Floor and lower bumper of a 1.15 kg indoor quadcopter. Datum: craft centre, x right, y to the nose.

- Motors: axes (±109, ±89), feet 26 mm, turned inboard at 48° to x; M3 at radius 8 (45, 225° from there) and 9.5 (135, 315°); 8 mm hole for shaft clip. Propellers 152 mm; air must pass.
- Bumper posts, 6 mm, M3: radius 84.5 about each axis at −30, 22, 74, 126, 178° (front right; others mirrored), and (±117, 0).
- A 3 mm stiffening cross below: M3 at the same radius, 42 and 54°.
- Other M3: (±28, ±56), (±36, 0), (±27, ±39), (±15.25, ±15.25), (±17.5, ±76), (±18, −53), (±16, 125), (±13, 104), (±12, −103).
- Spare M3: radius 84.5 about each axis at −56, −4, 48, 100, 152° (front right; others mirrored).
- Camera lens, 8 mm, looks down at (0, 104).
- Two 4 mm leads rise near (0, −68).
- Loads: 7.8 N lift per motor; 100 N side knock.
- 200 a year, often broken; low mass and cost.

This plate gets broken, so it should be cheap to cut again. I mill it from 2 mm phenolic laminate, which needs no tooling and has half the density of aluminium.

Each ring runs from radius 76 to 91 mm, a band 15 mm wide around the blade circle. Between posts 74 mm apart, a 100 N knock gives 1,850 N·mm on 71 mm³, less the spare hole midway: 26 MPa against about 100.

A spoke 18 mm wide crosses each ring at 48° and swells to a 30 mm pad, 2 mm more than the motor foot all round. It flares into the outer band with 12 mm radii, and its other roots have 6 mm, to spread the stress.

Windows lighten the floor. The webs left between the middle ones are 9.5 mm wide, with the screws at y = ±15.25 on their centrelines. The window at y = −68 is 24 x 22 mm and passes both leads. A 9 mm hole clears the lens.

CAD program (CadQuery, mm):

```python
"""Lower guard."""

import math
import cadquery as cq

ROTOR_X, ROTOR_Y = 109, 89
QUADRANTS = [(-1, 1), (1, 1), (1, -1), (-1, -1)]
RING_R, RING_BORE_R = 91, 76
BAR_W = 18  # between a front and a rear opening
BAY_CORNERS = [(96, 24), (112, 40)]  # x and radius of the two curves that end the bar's edge
WAIST_ANGLE, WAIST_R = 40, 10  # the vee between a front and a rear ring
NOSE_Y, TAIL_Y = 133, -110
NECK_W = 64
PLATE_T = 2
CORNER_R = 2
SCREW_HOLE = 3.2
POST_CIRCLE_R, POST_FIRST, POST_STEP, POSTS_PER_RING = 84.5, -30, 52, 5
BAR_POST_X = 117
DECK_POSTS = [(-36, 0), (36, 0)]  # two inner posts, which take a push from above down to the cross
ARM_ANGLE = 48
SPOKE_W, SPOKE_PAD_R = 18, 15
SPOKE_FLARE_R, SPOKE_ROOT_R = 12, 6
CORNER_SCREW_SPREAD = 6  # degrees to each side of the spoke
VENT_L, VENT_W, VENT_X = 16, 9, 11.5
TAIL_VENT_YS = [-90, -75, -60]
SIDE_SLOT_L, SIDE_SLOT_W, SIDE_SLOT_X, SIDE_SLOT_Y = 20, 5, 66, 7
FLOOR_WINDOWS = [(-68, 24, 22), (-34, 42, 28), (0, 42, 21), (34, 42, 28), (68, 24, 22), (120, 22, 14)]  # y, width, length; the supply leads pass the first
ROOT_HOLE_D, ROOT_HOLE_X, ROOT_HOLE_Y = 14, 35, 21  # lightens the cross and the floor at each arm's root
CAGE_POST_X, CAGE_POST_Y = 28, 56
MOTOR_HOLE_SPANS = (16, 19)  # the 16 x 19 M3 cross of 22 mm motors
CLIP_HOLE = 8
HOLDER_SCREW_X = 12
HOLDER_SCREW_Y = -103
POWER_HOLES = 30.5
COMPUTER_HOLE_X = 27
COMPUTER_HOLE_Y = 39
FAN_Y = -55
FAN_FOOT_X = 18
FAN_FOOT_DY = 2
HOOD_Y = 128
HOOD_SCREW_X, HOOD_SCREW_DY = 16, -3
FLOW_Y = 104
FLOW_HOLE = 9
FLOW_SCREW_X = 13
ARCH_Y = 76
ARCH_SCREW_X = 17.5


def four(x, y):
    return [(sx * x, sy * y) for sx, sy in QUADRANTS]


def on_disc(disc, angle):
    x, y, radius = disc
    return x + radius * math.cos(math.radians(angle)), y + radius * math.sin(math.radians(angle))


def on_ring(angle, radius=POST_CIRCLE_R):
    """A point of the front right ring."""
    return on_disc((ROTOR_X, ROTOR_Y, radius), angle)


ROTORS = four(ROTOR_X, ROTOR_Y)
INBOARD = [math.degrees(math.atan2(-sy * math.sin(math.radians(ARM_ANGLE)), -sx * math.cos(math.radians(ARM_ANGLE)))) for sx, sy in QUADRANTS]
POSTS = [p for k in range(POSTS_PER_RING) for p in four(*on_ring(POST_FIRST + k * POST_STEP))] + [(-BAR_POST_X, 0), (BAR_POST_X, 0)]
RING_MARKER_ANGLES = [POST_FIRST + (k - 0.5) * POST_STEP for k in range(POSTS_PER_RING)]
CORNER_SCREWS = [p for side in (-1, 1) for p in four(*on_ring(ARM_ANGLE + side * CORNER_SCREW_SPREAD))]
MOTOR_SCREWS = [on_disc((x, y, MOTOR_HOLE_SPANS[k % 2] / 2), turn + 45 + 90 * k) for (x, y), turn in zip(ROTORS, INBOARD) for k in range(4)]
CAGE_POSTS = four(CAGE_POST_X, CAGE_POST_Y)
COMPUTER_SCREWS = four(COMPUTER_HOLE_X, COMPUTER_HOLE_Y)
POWER_SCREWS = four(POWER_HOLES / 2, POWER_HOLES / 2)
HOOD_SCREWS = [(side * HOOD_SCREW_X, HOOD_Y + HOOD_SCREW_DY) for side in (-1, 1)]
FLOW_SCREWS = [(side * FLOW_SCREW_X, FLOW_Y) for side in (-1, 1)]
ARCH_SCREWS = four(ARCH_SCREW_X, ARCH_Y)
HOLDER_SCREWS = [(side * HOLDER_SCREW_X, HOLDER_SCREW_Y) for side in (-1, 1)]
FAN_FEET = [(side * FAN_FOOT_X, FAN_Y + FAN_FOOT_DY) for side in (-1, 1)]
SPARE_HOLES = [p for angle in RING_MARKER_ANGLES for p in four(*on_ring(angle))]


def rotor_opening():
    """The front right opening: the ring's bore, drawn out along the side bar."""
    discs = [(ROTOR_X, ROTOR_Y, RING_BORE_R)] + [(x, BAR_W / 2 + r, r) for x, r in BAY_CORNERS]
    pairs = list(zip(discs, discs[1:] + discs[:1]))
    normals = [
        math.degrees(math.atan2(b[1] - a[1], b[0] - a[0]) - math.acos((a[2] - b[2]) / math.hypot(b[0] - a[0], b[1] - a[1])))
        for a, b in pairs
    ]
    opening = cq.Workplane("XY").moveTo(*on_disc(discs[0], normals[-1]))
    for k, (a, b) in enumerate(pairs):
        middle = normals[k - 1] + (normals[k] - normals[k - 1]) % 360 / 2
        opening = opening.threePointArc(on_disc(a, middle), on_disc(a, normals[k])).lineTo(*on_disc(b, normals[k]))
    return opening.close().extrude(PLATE_T)


def guard_outline():
    x, y = on_ring(-WAIST_ANGLE, RING_R)
    waist = x - y * math.tan(math.radians(WAIST_ANGLE))
    far_x, far_y = on_ring(ARM_ANGLE, RING_R)
    # where the ends of the neck meet the rings
    nose_x = ROTOR_X - math.sqrt(RING_R**2 - (NOSE_Y - ROTOR_Y) ** 2)
    tail_x = ROTOR_X - math.sqrt(RING_R**2 - (TAIL_Y + ROTOR_Y) ** 2)
    return (
        cq.Workplane("XY")
        .moveTo(-nose_x, NOSE_Y)
        .lineTo(nose_x, NOSE_Y)
        .threePointArc((far_x, far_y), (x, y))
        .lineTo(waist, 0)
        .lineTo(x, -y)
        .threePointArc((far_x, -far_y), (tail_x, TAIL_Y))
        .lineTo(-tail_x, TAIL_Y)
        .threePointArc((-far_x, -far_y), (-x, -y))
        .lineTo(-waist, 0)
        .lineTo(-x, y)
        .threePointArc((-far_x, far_y), (-nose_x, NOSE_Y))
        .close()
        .extrude(PLATE_T)
        .edges("|Z")
        .filter(lambda e: abs(e.Center().y) < 1)
        .fillet(WAIST_R)
        .edges("|Z")
        .filter(lambda e: abs(e.Center().x) < NECK_W / 2)
        .fillet(2 * CORNER_R)
    )


def spoked_opening():
    """The front right opening of the lower guard: two halves beside the spoke and its motor pad."""
    spoke = (
        cq.Workplane("XY")
        .rect(2 * RING_R, SPOKE_W)
        .extrude(PLATE_T)
        .union(cq.Workplane("XY").circle(SPOKE_PAD_R).extrude(PLATE_T))
        .rotate((0, 0, 0), (0, 0, 1), ARM_ANGLE)
        .translate((ROTOR_X, ROTOR_Y, 0))
    )
    return (
        rotor_opening()
        .cut(spoke)
        .edges("|Z")
        .filter(lambda e: e.Center().y > ROTOR_Y + 2 * SPOKE_PAD_R)
        .fillet(SPOKE_FLARE_R)
        .edges("|Z")
        .filter(lambda e: e.Center().x < ROTOR_X + SPOKE_PAD_R and BAR_W < e.Center().y < ROTOR_Y + SPOKE_PAD_R)
        .fillet(SPOKE_ROOT_R)
    )


def rounded_windows(points, length, width, radius):
    return cq.Workplane("XY").pushPoints(points).rect(length, width).extrude(PLATE_T).edges("|Z").fillet(radius)


openings = spoked_opening().mirror("YZ", union=True).mirror("XZ", union=True)
side_slots = cq.Workplane("XY").pushPoints(four(SIDE_SLOT_X, SIDE_SLOT_Y)).slot2D(SIDE_SLOT_L, SIDE_SLOT_W).extrude(PLATE_T)

guard = (
    guard_outline()
    .cut(openings)
    .cut(side_slots)
    .cut(rounded_windows(four(VENT_X, TAIL_VENT_YS[0]), VENT_L, VENT_W, CORNER_R))
)
for y, width, length in FLOOR_WINDOWS:
    guard = guard.cut(rounded_windows([(0, y)], width, length, 2 * CORNER_R))

guard = (
    guard.faces(">Z")
    .workplane(origin=(0, 0, PLATE_T))
    .pushPoints(four(ROOT_HOLE_X, ROOT_HOLE_Y))
    .hole(ROOT_HOLE_D)
    .pushPoints(
        POSTS + CORNER_SCREWS + MOTOR_SCREWS + CAGE_POSTS + DECK_POSTS + COMPUTER_SCREWS + POWER_SCREWS + HOOD_SCREWS + FLOW_SCREWS + ARCH_SCREWS
        + HOLDER_SCREWS + FAN_FEET + SPARE_HOLES
    )
    .hole(SCREW_HOLE)
    .pushPoints(ROTORS)
    .hole(CLIP_HOLE)
    .pushPoints([(0, FLOW_Y)])
    .hole(FLOW_HOLE)
)

result = guard
```
